This plate joins a turntable's frame to its bearing, its drive and its lock. Datum: the table's axis, at the plate's underside.

- Below: a bearing ring of Ø486, with twelve M12 threads on a 460 circle, the first at 15° from x.
- Above: two frame rails, 60 wide, centred at x ±112 and running along y, are welded on. Four side tubes of the same width run outward from them along x, at y ±112.
- Drive: a bronze shoe 59.9 square and 20 high, centred at y 135 and level with the plate, pushes along x with up to 22 kN (3,000 N m). It must stay free to slide along y. The steel arm that carries it ends level with the plate's underside and mustn't rub on the plate. Round the axis, the drive's screw heads stand 12 mm up within Ø130.
- Lock: two hardened seats of Ø76 hang below at x ±320, each on four M8 screws on a 56 circle. They set the table's angle, so their places matter.

One per machine, 60 a year, indoors with cutting dust.

Everything that turns the table meets here, so accuracy after welding decides the process. I cut the plate by laser from 20 mm S235 and drill it. Once the rails are on, the mill cuts the shoe's slot and the pilots, so weld distortion doesn't move them.

The thickness matches the shoe, but the bearing's pilot takes 2 mm off the slot's sides. On the shoe's flat sides, about 52 × 18 mm, 22 kN gives 24 MPa, low for mild steel. The slot is 60.04 wide, which leaves 0.14 mm for sliding, and it runs into a Ø190 centre hole that clears the screw heads.

The body is Ø500 round the bearing, with two rounded arms 90 wide out to the lock seats; that leaves 7 mm round each. Pilots 2 mm deep, Ø486.1 and Ø76, centre the ring and the seats. The large one runs right across, so it also keeps the plate 2 mm off the drive's arm. The twelve 13.5 mm holes fall beside the rails and the side tubes, so the screws go in from above.

The part in FreeCAD (millimetres):

```python
"""Hub plate."""

import FreeCAD as App
import Part
from FreeCAD import Vector
import math

O, X, Z = Vector(0, 0, 0), Vector(1, 0, 0), Vector(0, 0, 1)
SIDES = (1, -1)


def ring(at, pcd, count, start=0):
    angles = [math.radians(start + k * 360 / count) for k in range(count)]
    return [at + Vector(math.cos(a), math.sin(a), 0) * (pcd / 2) for a in angles]


CLEAR = {3: 3.4, 4: 4.5, 5: 5.5, 6: 6.6, 8: 9, 10: 11, 12: 13.5, 16: 17.5}
FIT = 0.04
WIDE_FIT = 0.1  # play of a pilot in a seat too wide for the boring head
PILOT = 2
SLEW_D = 486
SLEW_PCD = (372, 460)
SLEW_BOLTS = 12
HUB_T = 20
HUB_D = 500
HUB_HOLE = 190
TORQUE_R = 135
SHOE = 60
LOCK_U = 320
SEAT_D = 76
SEAT_PCD = 56


def upright(shape):
    return [e for e in shape.Edges if e.BoundBox.ZLength > HUB_T / 2]


def pocket(shape, at, w, h, deep, r):
    box = Part.makeBox(w, h, deep, at - Vector(w / 2, h / 2, deep))
    return shape.cut(box.makeFillet(r, upright(box)))


def drill(shape, points, d, deep):
    """Holes from the underside up."""
    return shape.cut([Part.makeCylinder(d / 2, deep, p, Z) for p in points])


SHOE_SLOT = (SHOE + FIT, 200)
SHOE_SLOT_AT = TORQUE_R - 60
SEATS = [X * (s * LOCK_U) for s in SIDES]


def make_hub_plate():
    r = (SEAT_D + 14) / 2
    slot = Part.Wire([
        Part.LineSegment(Vector(-LOCK_U, -r, 0), Vector(LOCK_U, -r, 0)).toShape(),
        Part.Arc(Vector(LOCK_U, -r, 0), Vector(LOCK_U + r, 0, 0), Vector(LOCK_U, r, 0)).toShape(),
        Part.LineSegment(Vector(LOCK_U, r, 0), Vector(-LOCK_U, r, 0)).toShape(),
        Part.Arc(Vector(-LOCK_U, r, 0), Vector(-LOCK_U - r, 0, 0), Vector(-LOCK_U, -r, 0)).toShape(),
    ])
    arms = Part.Face(slot).extrude(Z * HUB_T)
    plate = Part.makeCylinder(HUB_D / 2, HUB_T).fuse(arms).removeSplitter()
    corners = [
        e for e in upright(plate)
        if abs(e.CenterOfMass.x) < LOCK_U - 10 and abs(e.CenterOfMass.y) > 10
    ]
    plate = plate.makeFillet(60, corners)
    return plate.cut(Part.makeCylinder(HUB_HOLE / 2, HUB_T))


p = make_hub_plate()
p = pocket(p, Vector(0, SHOE_SLOT_AT, HUB_T), *SHOE_SLOT, HUB_T, 8)
p = drill(p, ring(O, SLEW_PCD[1], SLEW_BOLTS, 15), CLEAR[12], HUB_T)
p = drill(p, [hole for at in SEATS for hole in ring(at, SEAT_PCD, 4, 45)], 8, HUB_T)
p = drill(p, [O], SLEW_D + WIDE_FIT, PILOT)  # pilots of the bearing and of the lock's seats, cut after welding
p = drill(p, SEATS, SEAT_D, PILOT)

result = p.removeSplitter()
Part.show(result)
```
